- Tells a college technician whom to call about a small teaching robot, so it must be readable without tools.
- It travels on the robot's open deck and is lifted off by hand, then filed in a register pocket of 100 x 60 mm.
- Free deck area, measured from the deck's centre with x forward and y left: x = 0 to 125, y = -100 to -39.5 mm. A circuit board borders it at y = -39.5, with a gap of 2.2 mm beneath.
- It must not short the clipped leads under that board.
- Carries no load; dry rooms up to 40 °C.
- 200 a year, at next to no cost.

A plain rectangle of white card, printed with the contact details, does the whole job. At 90 x 52 mm it drops into the 100 x 60 mm pocket with 10 and 8 mm to spare, and it fits the free strip of deck beside the circuit board.

Card does not conduct, so an edge may slip under the board without harm. At 0.4 mm thick it enters the 2.2 mm gap easily and still lies flat. It is cut from sheet to its outline, with no holes or folds, because nothing fastens it. The price of that is that a hard bump can throw it off.

The model, in CadQuery:

```python
"""Card."""

import cadquery as cq

CARD_L, CARD_W, CARD_T = 90, 52, 0.4

result = cq.Workplane("XY").rect(CARD_L, CARD_W).extrude(CARD_T)
```
